- Cushions the chest of a client who leans forward on a massage chair, for up to an hour.
- Datum: the upper edge of a flat plywood board, on its front face. The board is 305 mm long and 238 mm wide near both ends, drawn in to 229 mm halfway. Its corners have radii of 58 mm above and 60 mm below.
- Four nut flanges, 19 mm across, stand 1.3 mm proud of the board, 110 and 195 mm below the datum and 27 mm to each side.
- A thin wipe-clean skin is stretched over the part and round the board, and must lie without creases.
- Push: up to 300 N. The breastbone bears about 115 mm below the datum and needs at least 40 mm of padding.
- 2,000 a year.

Polyurethane foam, moulded to shape, suits a surface that is curved both ways; cutting it from block would leave the dish to be carved by hand.

The back is flat for gluing and follows the board's outline. The foam simply gives over the nut flanges. It is 45 mm thick where the breastbone bears.

From there the surface rises lengthwise, most of all toward the lower end, where it reaches about 57 mm. The chest so lies in a shallow hollow. A 4 mm crown keeps the middle full under the skin.

The rim is rounded over 36 mm inward and 26 mm down, growing to 33 mm down at the lower end, with no edge to press on ribs or crease the skin. Below the rounding the sides draw in by 1 mm toward the front, which lets the core out of its mould.

The part in FreeCAD (millimetres):

```python
"""Chest foam. x runs down from the board's upper edge; z = 0 is the back of the 9 mm board, so the datum's face is at z = 9."""

import math

import FreeCAD as App
import Part
from FreeCAD import Vector

THIN_PLY = 9
HALF = ((0, 122, 58), (150, 114, 450), (305, 122, 60))
HIGH, BOARD = 54, THIN_PLY
WIDE, DEEP = 36, 26  # the rounded edge
CROWN, MIDDLE, DISH = 4, 115, 26
SHOULDER = HIGH - CROWN - DEEP
GATHER_PITCH = 22  # the rim has four points to each such length


def outline(corners):
    """A closed wire from corners (x, y, radius)."""
    arcs = []
    for i, (x, y, radius) in enumerate(corners):
        corner = Vector(x, y, 0)
        back = (Vector(*corners[i - 1][:2], 0) - corner).normalize()
        ahead = (Vector(*corners[(i + 1) % len(corners)][:2], 0) - corner).normalize()
        half_angle = back.getAngle(ahead) / 2
        reach = radius / math.tan(half_angle)
        middle = corner + (back + ahead).normalize() * (radius / math.sin(half_angle) - radius)
        arcs.append((corner + back * reach, middle, corner + ahead * reach))
    edges = []
    for i, arc in enumerate(arcs):
        edges.append(Part.LineSegment(arcs[i - 1][2], arc[0]).toShape())
        edges.append(Part.Arc(*arc).toShape())
    return Part.Wire(edges)


def both_sides(half):
    return [*half, *[(x, -y, r) for x, y, r in reversed(half)]]


def rim():
    """Points round the pad, about 5.5 mm apart, with the way outward at each."""
    wire = outline(both_sides(HALF))
    edges = wire.OrderedEdges
    count = 4 * round(wire.Length / GATHER_PITCH)
    down = Vector(0, 0, -1)  # the outline runs clockwise
    points = []
    for k in range(count):
        along = wire.Length * k / count
        for edge in edges:
            if along < edge.Length:
                break
            along -= edge.Length
        t = edge.getParameterByLength(along)
        points.append((edge.valueAt(t), edge.tangentAt(t).cross(down)))
    return points


RIM = rim()


def contour(out, z, size=1):
    """The pad's section at height z: set out from its outline, drawn toward the crown's middle and dished."""
    points, middle = [], Vector(MIDDLE, 0, 0)
    for p, way in RIM:
        p = middle + (p + way * out - middle) * size
        along = (p.x - MIDDLE) / (HALF[-1][0] - MIDDLE) if size > 0.1 else 0
        points.append(p + Vector(0, 0, z + DISH * along**2 * max(z - BOARD, 0) / (HIGH - BOARD)))
    spline = Part.BSplineCurve()
    spline.interpolate(Points=points, PeriodicFlag=True, Parameters=[float(k) for k in range(len(points) + 1)])
    return Part.Wire([spline.toShape()])


def lofted(sections):
    """The skin through the sections, without its flat ends."""
    return Part.makeLoft(sections, False, False, False, 8).Faces


def dome():
    """The faces of the rounded edge and the crown."""
    rows = [(-1 - WIDE + WIDE * math.cos(a), SHOULDER + DEEP * math.sin(a)) for a in map(math.radians, (0, 21, 42, 63, 84))]
    faces = lofted([contour(out, z) for out, z in rows])
    out, z = rows[-1]
    sections = [contour(out, z + CROWN * (1 - f**2), size=f) for f in (1, 0.82, 0.64, 0.46, 0.28, 0.1)]
    return [*faces, *lofted(sections), Part.Face(sections[-1])]


side = [contour(0, BOARD), contour(-1, SHOULDER)]
skin = Part.makeCompound([Part.Face(side[0]), *lofted(side), *dome()])
skin.sewShape(1e-4)

result = Part.makeSolid(skin.Shells[0])
Part.show(result)
```
